- Joins a robot's elbow axis to the forearm's roll axis and houses both drives.
- Datum: elbow axis along y; forearm toward -x; roll axis along x at z = 155.
- Elbow reducer, from +y: seat y = 14, pilot 113, sixteen M5 on 123.
- Elbow motor, from -y: seat y = -32, pilot 110, four M8 on 145.
- Roll reducer, from -x: seat x = -100, pilot 74, twelve M3 on 84.
- Roll bearing housing: seat x = -206, pilot 114, six M4 on 125.
- Roll motor, from +x: seat x = -42 at y = -42.5, pilot 50, four M4 on 70.
- Roll gears, module 1: 34 teeth on the motor, 51 on the reducer. A 19 mm cable guide runs along the roll axis into the back.
- On top, at z = 228: an air valve on two M3, 18 mm apart, and a hose union on one M4.
- The lower arm's hub, 140 mm across, turns beyond y = 48. Its 20 mm stop sleeve, on a 16 mm pin 88 mm from the axis, reaches in to y = 28 and must land at 34.4° and 147.6° from +x with 7.0 kN.
- Elbow peak 612 N m. The shoulder carries its weight.
- Dusty; grease inside. 1,000 a year.

Two axes at right angles with five seats between them are easiest to keep square in one piece. The shoulder lifts it, so it is aluminium: A356, cast in a gravity die round three sand cores and tempered to T6, with walls of about 6 mm. Above the elbow axis, from y = 14 to 18, a cored hollow lies beside the elbow reducer's 135 mm recess. It is held back to 73.5 mm from the axis, which leaves a wall of 6 mm; at 69 mm only 1.5 mm would be left.

The roll axis has a drum 136 mm across. The pilots for roll reducer and bearing housing, 106 mm apart, are both bored from the front in one clamping, so they line up. Elbow reducer and motor share one stepped bore, whose two pilots are cut from the reducer's side in one clamping.

The two stop lugs end at y = 46, 2 mm short of the arm. Each has a round cradle for the sleeve, which bears there over 18 mm: 7,000/(16 × 18) = 24 MPa on the 16 mm pin within it.

Both motor seats have O-ring grooves, and each gear room has one or two threaded grease holes. The back is open and milled flat at x = 38 for a cover, so that the roll motor can be reached.

The model, in build123d:

```python
"""Elbow casing."""

import functools
import math
from collections import namedtuple
from build123d import *

Flat = namedtuple("Flat", "name side box level top radius", defaults=[0])  # a milled face; with a radius it is a pocket
Seat = namedtuple("Seat", "name side at d mouth floor rough fit lead", defaults=[0, False, True])  # a bore; rough is what is open before; a fit has a lead-in
Spigot = namedtuple("Spigot", "name side at d tip floor outer")  # a round pilot that is left standing
Holes = namedtuple("Holes", "name side at level d depth kind frame", defaults=["drill", Location()])  # drill, ream, pin (blind, reamed), sink, tap, through, plug
Cycloid = namedtuple("Cycloid", "flange body pilot circle screw carrier carrier_circle carrier_screws carrier_screw")


def ring(circle, count, start=0, at=(0, 0)):
    turns = [math.radians(start + 360 * k / count) for k in range(count)]
    return [(at[0] + circle / 2 * math.cos(t), at[1] + circle / 2 * math.sin(t)) for t in turns]


def grid(us, vs):
    return [(u, v) for u in us for v in vs]


def oblong(u0, v0, u1, v1, radius=0):
    return [(u0, v0, radius), (u1, v0, radius), (u1, v1, radius), (u0, v1, radius)]


ARM_LENGTH = 614
ELBOW_OFFSET = 155
ROLL = (0, ELBOW_OFFSET)
ELBOW = (0, ARM_LENGTH)
CENTRE = (0, 0)
DRAFT = 1.2
STOCK = 2
LEAD_IN = 0.5
REAM_STOCK = 0.2
PITCH = {3: 0.5, 4: 0.7, 5: 0.8, 6: 1, 8: 1.25, 10: 1.5, 20: 1.5}
PLUG, PLUG_PITCH = 8, 1  # DIN 906 M8x1 grease plugs
GAUGE = 4  # the pin or key that enters both links of an axis at its home, to set the encoder by
SMALL = Cycloid(133, 113, 113, 123, 5, 105, 88, 6, 8)
CASE_SCREWS = 16
CASE_SEAT = 46
OUTPUT_FACE = 88
MOTOR_PILOT = 110
MOTOR_CIRCLE = 145
MODULE = 1
O_GROOVE = 1.6
MOTOR_GROOVE = 115.2
THIN_GROOVE = 1.2
TRUNK_CLIP = 16
CLIP_REACH = 7.5


def case_ring(unit, at=CENTRE):
    return ring(unit.circle, CASE_SCREWS, 180 / CASE_SCREWS, at)


TOWER_SIDE = 120
ARM_FAR = TOWER_SIDE
MOTOR_3_SEAT = -32
ELBOW_FACE = MOTOR_3_SEAT + OUTPUT_FACE
ELBOW_RIM = ELBOW_FACE - 8
STOP_PIN = 16
STOP_SLEEVE = 20
HOME_3 = 95
ELBOW_BUFFER = Holes("stop pin", "-Y", [(-53, 544)], ELBOW_RIM, STOP_PIN, 30, "pin")
DRUM_D, DRUM_FRONT, DRUM_BORE, CASING_BACK, CASING_NEAR, CASING_FAR, CASING_WALL = 136, -206, 114, 38, -88, 48, 6
HOUSING_D, HOUSING_FACE, POCKET_FACE, POCKET_FLOOR, POCKET_BACK, VALVE_PAD = 146, 42, -72, -1, 7, 228
ROLL_SEAT, MOTOR_4_SEAT = -100, -42
ROLL_PINION_TEETH, ROLL_GEAR_TEETH = 34, 51
MOTOR_4 = (-MODULE * (ROLL_PINION_TEETH + ROLL_GEAR_TEETH) / 2, ELBOW_OFFSET)
FLAT_PILOT = 50
FLAT_CIRCLE = 70
FLAT_GROOVE = 54
CASING_ROWS = [(-93, -68, 100, 204, 34), (-73, -80, 95, 206, 24), (-50, CASING_NEAR, 93, 206, 16), (CASING_BACK + 4, CASING_NEAR, 93, 206, 16)]  # x, near side, bottom, top, corner
MOTOR_PLATE = [(-96, 110), (-96, 28), (-82, 5, 10), (-63, -67, 20), (67, -67, 22), (68, 73, 10), (34, 75, 3), (34, 110)]
STOP_LUGS = [(30, 23), (75, 58, 2), (64, 74, 4), (-64, 74, 4), (-77, 55, 2), (-30, 22)]
STOP_LUG_TOP, CRADLE_FLOOR = ELBOW_RIM - 2, 27
STOP_CRADLES = [ring(2 * math.dist(ELBOW_BUFFER.at[0], ELBOW), 1, angle)[0] for angle in (34.4, 147.6)]  # where the arm's stop pin lands, just past each end of the travel
HOME_TAB = oblong(-34, -HOME_3 - 8, 14, -60, 6)
POCKET_BLOCK = [(-161, 118, 3), (-161, 84, 6), (-109, 28, 6), (-91, 28, 5), (-91, 118, 3)]
POCKET_ROOM = [(-148, 100, 5), (-148, 78, 6), (-118, 46, 6), (-97, 46, 4), (-97, 100, 5)]
POCKET_HOLE, POCKET_HOLE_D, CASING_ENTRY = (-115.5, 71), 27, (-2, 172)  # the pocket's hole passes the plugs of motor 3
DRUM_ROOM = [(0, -240), (DRUM_BORE - 4, -240), (DRUM_BORE - 4, -188), (122, -182), (122, ROLL_SEAT - STOCK, 4), (68, ROLL_SEAT - STOCK), (68, -74), (52, -74), (52, -57), (0, -57)]
CASE_3_TAPS = Holes("reducer 3", "+Y", case_ring(SMALL), MOTOR_3_SEAT + CASE_SEAT, SMALL.screw, 12, "tap")
MOTOR_3_TAPS = Holes("motor 3", "-Y", ring(MOTOR_CIRCLE, 4, 45), MOTOR_3_SEAT, 8, 16, "tap")
ROLL_HOUSING_TAPS = Holes("roll housing", "-X", ring(125, 6, 30, ROLL), DRUM_FRONT, 4, 10, "tap")
REDUCER_4_TAPS = Holes("reducer 4", "-X", ring(84, 12, 0, ROLL), ROLL_SEAT, 3, 9, "tap")
MOTOR_4_TAPS = Holes("motor 4", "+X", ring(FLAT_CIRCLE, 4, 45, MOTOR_4), MOTOR_4_SEAT, 4, 8, "tap")
REAR_COVER_TAPS = Holes("rear cover", "+X", [(-80, 150), (40, 150)], CASING_BACK, 4, 10, "tap")
POCKET_TAPS = Holes("side cover", "-Y", [(-154, 109), (-98, 109), (-102, 38)], POCKET_FACE, 4, 9, "tap")
VALVE_AT = (-166, -8)
VALVE_TAPS = Holes("valve", "+Z", grid((VALVE_AT[0] - 9, VALVE_AT[0] + 9), (VALVE_AT[1] + 4,)), VALVE_PAD, 3, 7, "tap")
UNION_TAP = Holes("air outlet", "+Z", [(-134, 40)], VALVE_PAD, 4, 9, "tap")
CASING_CLIP_AT, CASING_CLIP_LEAN, CLIP_POST = (-80, 104), 35, 65
CASING_CLIP = Holes("harness clip", "+Y", ring(TRUNK_CLIP + 2 * CLIP_REACH, 1, CASING_CLIP_LEAN, CASING_CLIP_AT), ARM_FAR - CLIP_POST, 6, 15, "tap")
LEAD_3_CLIP = Holes("lead clip", "-Y", [(-84, 26)], MOTOR_3_SEAT - STOCK, 5, 10, "tap")
CASING_PLUGS = [Holes("grease inlet 4", "-Y", [(-186, 154)], -71, PLUG, 16, "plug"), Holes("grease inlet 3", "+X", [(-16, 0)], 66, PLUG, 14, "plug"),
                Holes("grease outlet 4", "+Y", [(-170, ELBOW_OFFSET)], 67, PLUG, 11, "plug"), Holes("roll gears, grease inlet and outlet", "+Y", grid((-62,), (ELBOW_OFFSET - 14, ELBOW_OFFSET + 14)), 47, PLUG, 25, "plug")]
TIE_POST = Holes("tie post", "+X", [(6, ELBOW_OFFSET - 17)], MOTOR_4_SEAT, 5, 7, "tap")
CASING_TOP_TAP = Holes("equipment hole", "+Z", [(-88, 0)], ELBOW_OFFSET + DRUM_D / 2, 4, 8, "tap")
CASING_SIDE_TAP = Holes("equipment hole", "-Y", [(-76, 68)], MOTOR_3_SEAT - STOCK, 5, 6, "tap")
CASING_CUTS = [
    Seat("housing face", "+Y", CENTRE, 150, STOP_LUG_TOP, HOUSING_FACE, 126),
    Seat("reducer 3 face", "+Y", CENTRE, SMALL.flange + 2, HOUSING_FACE, CASE_3_TAPS.level, 100),
    Seat("reducer 3 pilot", "+Y", CENTRE, SMALL.pilot, CASE_3_TAPS.level, -10, 104, True),
    Seat("motor 3 pilot", "+Y", CENTRE, MOTOR_PILOT, -10, MOTOR_3_SEAT - 3, 104, True, False),
    *[Seat("stop cradle", "+Y", at, STOP_SLEEVE, STOP_LUG_TOP, CRADLE_FLOOR) for at in STOP_CRADLES],
    *[Holes("plug spot face", "+Y", plugs.at, plugs.level + high, 13, high, "sink") for plugs, high in zip(CASING_PLUGS[2:], (1.5, 8))],
    CASE_3_TAPS, CASING_CLIP, *CASING_PLUGS[2:], Holes("home 3", "+Y", [(0, -HOME_3)], 16, GAUGE, 16, "ream"),
    Holes("zero key 3", "+Y", [(-26, -HOME_3)], 16, 4, 16, "through"),
    Holes("harness entry", "+Y", [CASING_ENTRY], CASING_FAR, 24, CASING_WALL + 2),
    Flat("side cover face", "-Y", (-168, 22, -88, 122), POCKET_FACE, POCKET_FACE - STOCK, 8),
    Flat("motor 3 seat", "-Y", (-67, -72, 72, 67), MOTOR_3_SEAT, MOTOR_3_SEAT - STOCK, 20),
    Seat("motor 3 O-ring", "-Y", CENTRE, MOTOR_GROOVE, MOTOR_3_SEAT, MOTOR_3_SEAT + O_GROOVE, MOTOR_PILOT),
    MOTOR_3_TAPS, POCKET_TAPS, LEAD_3_CLIP, CASING_PLUGS[0],
    Holes("equipment holes", "-Y", grid((-173, -156), (154,)), -71, 5, 6, "tap"),
    CASING_SIDE_TAP,
    Seat("motor 3 lead way", "+Y", POCKET_HOLE, POCKET_HOLE_D, POCKET_BACK, POCKET_FLOOR - 1),
    Seat("drum face", "-X", ROLL, 150, DRUM_FRONT - STOCK, DRUM_FRONT, 106),
    Seat("roll housing pilot", "-X", ROLL, DRUM_BORE, DRUM_FRONT, -184, 108, True),
    Seat("reducer 4 face", "-X", ROLL, 98, ROLL_SEAT - STOCK, ROLL_SEAT, 64),
    Seat("reducer 4 pilot", "-X", ROLL, 74, ROLL_SEAT, -72, 50, True),
    Seat("gear room", "-X", ROLL, 58, -72, -55),
    ROLL_HOUSING_TAPS, REDUCER_4_TAPS,
    Flat("back", "+X", (-94, 88, 54, 212), CASING_BACK, CASING_BACK + STOCK, 10),
    Flat("motor 4 seat", "+X", (-74, 120, 18, 190), MOTOR_4_SEAT, MOTOR_4_SEAT + STOCK, 8),
    Seat("motor 4 pilot", "+X", MOTOR_4, FLAT_PILOT, MOTOR_4_SEAT, -47, 0, True, False),
    Seat("motor 4 O-ring", "+X", MOTOR_4, FLAT_GROOVE, MOTOR_4_SEAT, MOTOR_4_SEAT - THIN_GROOVE, FLAT_PILOT),
    Seat("pinion room", "+X", MOTOR_4, 40, -47, -70.5),
    Seat("guide seal", "+X", ROLL, 27, MOTOR_4_SEAT, -46, 0, True),
    Holes("guide way", "+X", [ROLL], -46, 20, 9),
    Holes("plug spot face", "+X", CASING_PLUGS[1].at, 74, 14, 8, "sink"),
    MOTOR_4_TAPS, REAR_COVER_TAPS, CASING_PLUGS[1], TIE_POST,
    Flat("valve pad", "+Z", (-183, -33, -122, 50), VALVE_PAD, VALVE_PAD + STOCK),
    VALVE_TAPS, UNION_TAP, CASING_TOP_TAP,
    Holes("lifting eye", "+Z", [(-63, 0)], 224, 8, 14, "tap")]


def spot(axis, level, at):
    return Vector({"X": (level, at[0], at[1]), "Y": (at[0], level, at[1]), "Z": (at[0], at[1], level)}[axis[-1]])


def way_of(side):
    return spot(side, -1 if side[0] == "-" else 1, CENTRE)


def sketch(corners, axis="Z", level=0, inset=0):
    """The face inside an outline with rounded corners, set in by inset."""
    points = [Vector(c[0], c[1]) for c in corners]
    hand = math.copysign(1, sum(a.cross(b).Z for a, b in zip(points, points[1:] + points[:1])))
    turns = []
    for k, corner in enumerate(corners):
        come, go = (points[k] - points[k - 1]).normalized(), (points[(k + 1) % len(points)] - points[k]).normalized()
        angle = math.atan2(come.cross(go).Z, come.dot(go))
        tip = points[k] + Vector(-come.Y - go.Y, come.X + go.X) * (hand * inset / (1 + come.dot(go)))
        if len(corner) > 2 and corner[2]:
            radius = max(corner[2] - inset * math.copysign(1, angle * hand), 0.5)
            reach = radius * math.tan(abs(angle) / 2)
            turn = [tip - come * reach, tip + (go - come).normalized() * (math.hypot(radius, reach) - radius), tip + go * reach]
        else:
            turn = [tip]
        turns.append([spot(axis, level, (p.X, p.Y)) for p in turn])
    edges = []
    for turn, following in zip(turns, turns[1:] + turns[:1]):
        if len(turn) == 3:
            edges.append(Edge.make_three_point_arc(*turn))
        if (following[0] - turn[-1]).length > 1e-6:
            edges.append(Edge.make_line(turn[-1], following[0]))
    return Face(Wire(edges))


def pad(corners, axis, start, end, mode=Mode.ADD):
    """An outline extruded along an axis."""
    return extrude(sketch(corners, axis, start), abs(end - start), dir=spot(axis, end - start, CENTRE).normalized(), mode=mode)


def drafted(corners, axis, *levels, draft=DRAFT, edge=0, mode=Mode.ADD):
    """An outline that tapers from the first level to the others, with rounded ends; a negative draft widens it."""
    slope = math.tan(math.radians(draft))
    with BuildPart(mode=Mode.PRIVATE) as body:
        loft([sketch(corners, axis, level, slope * abs(level - levels[0])) for level in sorted(levels)], ruled=True)
        if edge:
            ends = [e for e in body.edges() for level in levels[1:] if all(abs((e @ t).dot(way_of(axis)) - level) < 1e-4 for t in (0, 0.5, 1))]
            fillet(ends, edge)
    return add(body.part, mode=mode)


def turned(profile, axis="Z", at=CENTRE, mode=Mode.ADD):
    """A profile of (diameter, height) revolved about an axis."""
    frame = Plane(spot(axis, 0, at), x_dir=(0, 1, 0) if axis == "X" else (1, 0, 0), z_dir=way_of(axis))
    half = sketch([(p[0] / 2, *p[1:]) for p in profile], "Y").moved(frame.location)
    return revolve(half, Axis(frame.origin, frame.z_dir), mode=mode)


def rod(d, axis, start, end, at=CENTRE, draft=0, mode=Mode.ADD):
    """A cylinder, or with draft a cone that narrows toward its end."""
    return turned([(0, start), (d, start), (d - 2 * abs(end - start) * math.tan(math.radians(draft)), end), (0, end)], axis, at, mode)


def blend(radius):
    """Rounds the seam where the last feature grows out of the piece in hand."""
    fillet(edges(Select.NEW), radius)


def pitch_of(holes):
    return PLUG_PITCH if holes.kind == "plug" else PITCH[holes.d]


def drill_depth(holes):
    return holes.depth + (2.5 * pitch_of(holes) if holes.kind == "tap" else 1 if holes.kind == "pin" else 0)


def thread_depth(holes):
    return PLUG + 2 if holes.kind == "plug" else holes.depth


def machine(cuts):
    """Cuts faces, bores and holes out of the piece in hand."""
    for cut in cuts:
        axis, up = cut.side[1], 1 if cut.side[0] == "+" else -1
        if isinstance(cut, Flat):
            pad(oblong(*cut.box, cut.radius), axis, cut.level, cut.top + up, Mode.SUBTRACT)
        elif isinstance(cut, Seat):
            lead = LEAD_IN * (cut.fit and cut.lead)
            mouth = [(cut.d, cut.mouth - up * lead), (cut.d + 2 * lead, cut.mouth)] if lead else []
            turned([(0, cut.floor), (cut.d, cut.floor), *mouth, (cut.d + 2 * lead, cut.mouth + up), (0, cut.mouth + up)], axis, cut.at, Mode.SUBTRACT)
        elif isinstance(cut, Spigot):
            turned([(cut.d, cut.floor), (cut.outer, cut.floor), (cut.outer, cut.tip), (cut.d - 2 * LEAD_IN, cut.tip), (cut.d, cut.tip - up * LEAD_IN)], axis, cut.at, Mode.SUBTRACT)
        else:
            steps = [(0, 0), (cut.d, 0), (cut.d, thread_depth(cut))]
            if cut.kind in ("tap", "plug", "pin"):
                drill = cut.d - (REAM_STOCK if cut.kind == "pin" else pitch_of(cut))
                steps += [(drill, thread_depth(cut)), (drill, drill_depth(cut))]
            profile = [(d, cut.level - up * deep) for d, deep in [*steps, (0, drill_depth(cut))]]
            add([turned(profile, axis, at, Mode.PRIVATE).moved(cut.frame) for at in cut.at], mode=Mode.SUBTRACT)


def bores(d, axis, start, end, places):
    add([rod(d, axis, start, end, at, mode=Mode.PRIVATE) for at in places], mode=Mode.SUBTRACT)


def casing_section(x, near, bottom, top, corner, wall=0, far=CASING_FAR):
    slope = math.tan(math.radians(DRAFT))
    return sketch([(0, bottom), (far, bottom + slope * far, corner), (far, top - slope * far, corner), (0, top),
                   (near, top + slope * near, corner), (near, bottom - slope * near, corner)], "X", x, wall)


@functools.cache
def casing_skin():
    with BuildPart() as pocket:
        drafted(POCKET_ROOM, "Y", POCKET_FACE - 3, POCKET_FLOOR, edge=1.5)
        drafted(oblong(-110, 54, -80, 86, 5), "Y", POCKET_FACE - 3, -40)
        rod(DRUM_D, "X", DRUM_FRONT, -80, ROLL, mode=Mode.SUBTRACT)
    with BuildPart() as valve_pad:
        drafted(oblong(-180, 190, -125, VALVE_PAD + STOCK, 1.5), "Y", 0, -32, 48)
        pad([(-190, 50), (-190, -22), (-146, -22), (-145, -31, 8), (-124, -31, 10), (-124, 50)], "Z", 180, 240, Mode.INTERSECT)
    with BuildPart() as skin:
        turned([(0, DRUM_FRONT - 4), (DRUM_D, DRUM_FRONT - 4), (DRUM_D, -84, 10), (96, -60), (0, -60)], "X", ROLL)
        loft([casing_section(*row) for row in CASING_ROWS], ruled=True)
        drafted(oblong(DRUM_FRONT - STOCK - 0.5, 0, CASING_BACK + STOCK + 0.5, 240), "Y", 0, -100, 100, draft=0.6, mode=Mode.INTERSECT)
        drafted(MOTOR_PLATE, "Y", 0, MOTOR_3_SEAT - STOCK, 26)
        turned([(0, -6), (HOUSING_D - 12, -6), (HOUSING_D + 2, 0), (HOUSING_D, HOUSING_FACE + STOCK), (0, HOUSING_FACE + STOCK)], "Y")
        drafted(STOP_LUGS, "Y", 0, STOP_LUG_TOP)
        drafted(HOME_TAB, "Y", 0, 16)
        drafted(POCKET_BLOCK, "Y", 0, POCKET_FACE - STOCK, POCKET_BACK, draft=0.6)
        drafted(oblong(-152, 110, -92, 153, 3), "Y", -30, -69, edge=1)
        drafted(oblong(-195, 145, -147, 163, 6), "Y", -50, -71, edge=1)
        rod(38, "Y", CASING_NEAR + 1, CASING_NEAR - 3, (-20, 150), 35)
        add(valve_pad.part)
        drafted(oblong(-75, 195, -51, 224, 2), "Y", 0, -12, 12)
        blend(2)
        rod(24, "Y", 30, CASING_CLIP.level, CASING_CLIP.at[0], 2)  # boss for the clip post
        add(pocket.part, mode=Mode.SUBTRACT)
    return skin.part


@functools.cache
def casing_cores():
    with BuildPart() as drum:
        turned(DRUM_ROOM, "X", ROLL)
    with BuildPart() as jacket:
        loft([casing_section(x, *row[1:], CASING_WALL + 2) for x, row in zip((-87, -55), CASING_ROWS[::2])], ruled=True)
        pad([(-87, 38, 3), (-20, 60), (24, 60), (24, 104), (-32, 104), (-32, 92, 3), (-55, 92, 3), (-55, 112), (-87, 112)], "Y", -25, 18)
        bores(88, "X", -90, -50, [ROLL])
        bores(54, "X", -90, -50, [MOTOR_4])
        bores(SMALL.flange + 2 + 2 * CASING_WALL, "Y", -30, 30, [CENTRE])  # leaves a full wall round the recess of reducer 3
        bores(22, "Y", -30, 30, MOTOR_3_TAPS.at)
        bores(16, "Y", 33, CASING_FAR, CASING_CLIP.at)
        bores(12, "Y", -30, -22, CASING_SIDE_TAP.at)  # the boss keeps that hole blind
    with BuildPart() as box:
        add(jacket.solids().sort_by(SortBy.VOLUME)[-1])
        extrude(casing_section(MOTOR_4_SEAT + STOCK, *CASING_ROWS[-1][1:], CASING_WALL), 110, dir=(1, 0, 0))
        for y, z in REAR_COVER_TAPS.at:
            pad(oblong(y - 5 - 6 * (y < 0), z - 5, y + 5 + 6 * (y > 0), z + 5, 4.5), "X", 20, 80, Mode.SUBTRACT)
        rod(34, "X", -30, -68, MOTOR_4)
    with BuildPart() as housing:
        turned([(0, -55), (102, -55), (104, 0), (104, 16), (129, 16), (129, HOUSING_FACE + STOCK), (127, 65), (0, 65)], "Y")
    return [drum.part, box.part, housing.part]


with BuildPart() as casing:
    add(casing_skin())
    add(casing_cores(), mode=Mode.SUBTRACT)
    machine(CASING_CUTS)

result = casing.part
```
